One of the two blades of a drone's clockwise rotor (seen from above). It swings on an upright pivot: spin throws it out, and it folds back for transport.

- Pivot: a steel bush, 8 mm outside, 26 mm from the rotor's axis. The root turns between two washers of 20 mm that stand 8.8 mm apart. The upper one is fixed; a spring presses the lower one up, and it can yield by 0.2 mm.
- The hub's block comes to within 11.5 mm of the pivot.
- The next rotor's axis is 702 mm away and its blades are as long. The tips must stay well apart.
- Lift: 22 N per blade at 4,000 rpm, 54 N at 6,200 rpm.
- Outward pull at 6,200 rpm: up to 2,200 N.
- Spray mist, grit, sunlight.
- 12,000 a year.

I make the blade 280 mm long from its pivot. The rotor is then 612 mm across and passes its neighbour with 90 mm to spare.

Air speed grows toward the tip, so the blade twists and tapers: 46 mm wide at 19° near the root, 24 mm at about 7° near the tip. It thins from 5.6 to 1.6 mm, which keeps mass, and so the pull, close to the pivot.

The root is a flat plate, 22 mm wide and 6.2 mm thick, rounded to 11 mm about the pivot so that it clears the block by 0.5 mm. Only a 15 mm eye rises to the full 8.8 mm, because a thick lump would mould with voids. Beside the bush 103 mm² carries 2,200 N, or 21 MPa.

PA6-GF30 moulds the twist in one shot; how far it bends under 54 N of lift is to be tested. The gate sits on a thin web inside the eye. Drilling and reaming to 8.05 mm removes the web, so the most loaded place has neither gate scar nor weld line.

CAD program (CadQuery, mm):

```python
"""Right blade."""

from math import radians, sqrt, tan
import cadquery as cq

BLADE_L = 280
BLADE_ROOT_D = 22
BLADE_ROOT_T = 8.8
ROOT_PLATE_T, EYE_D = 6.2, 15  # the root is thick only round its eye, so that it moulds sound; 2200 N at 6200 rpm load its 103 mm2 with 21 MPa
BLADE_BORE = 8.05
BLADE_LAND = 0.8  # blunt edges
BLADE_ROWS = [(6, 10, -10, 0, 5.4, 0), (22, 13, -14.5, 9, 5.6, 0), (40, 15.5, -25, 16, 4.7, 0.3), (60, 17, -29, 19, 4.2, 0.5), (85, 17, -28, 17.5, 4.1, 1), (115, 16, -26, 14.2, 3.8, 1.6),
              (150, 15, -23, 11.4, 3.5, 2.4), (185, 14, -20, 9.3, 3.1, 3.2), (220, 12.5, -16, 7.8, 2.7, 4.2), (250, 11, -13, 6.8, 2.3, 5), (268, 9, -11, 6.3, 2, 5.6), (BLADE_L, 2, -8, 6, 1.6, 6)]


def blade_point(row, u, side, hand):
    """A point of a blade section: u from the leading edge (0) to the trailing edge (1), on the back (1), the face (-1) or between them (0)."""
    span, lead, trail, pitch, thick, rise = row
    y = lead + (trail - lead) * u
    full = 2.6 * sqrt(u) * (1 - u) if 0 < u < 1 else 0
    camber = 0.035 * (lead - trail) * min(pitch / 9, 1) * 4 * u * (1 - u) if 0 < u < 1 else 0
    return cq.Vector(span, y * hand, rise + y * tan(radians(pitch)) + camber + side * (BLADE_LAND + (thick - BLADE_LAND) * full) / 2)


hand = -1

chord = (0, 0.04, 0.14, 0.33, 0.55, 0.78, 1)
sections = []
for row in BLADE_ROWS:
    back, face = ([blade_point(row, u, side, hand) for u in chord] for side in (1, -1))
    curves = [cq.Edge.makeSpline(p, parameters=[sqrt(u) for u in chord]) for p in (back, face)]
    sections.append(cq.Wire.assembleEdges([curves[0], cq.Edge.makeLine(back[-1], face[-1]), curves[1], cq.Edge.makeLine(face[0], back[0])]))
blade = cq.Workplane(obj=cq.Solid.makeLoft(sections))

eye = cq.Workplane("XY").circle(EYE_D / 2).extrude(BLADE_ROOT_T / 2, taper=3)
root = (
    cq.Workplane("XY")
    .center(2, 0)
    .slot2D(BLADE_ROOT_D + 4, BLADE_ROOT_D)
    .extrude(ROOT_PLATE_T / 2, taper=1)
    .union(eye)
    .mirror("XY", union=True)
)
bore = cq.Workplane("XY").circle(BLADE_BORE / 2).extrude(BLADE_ROOT_T, both=True)

result = blade.union(root).cut(bore)
```
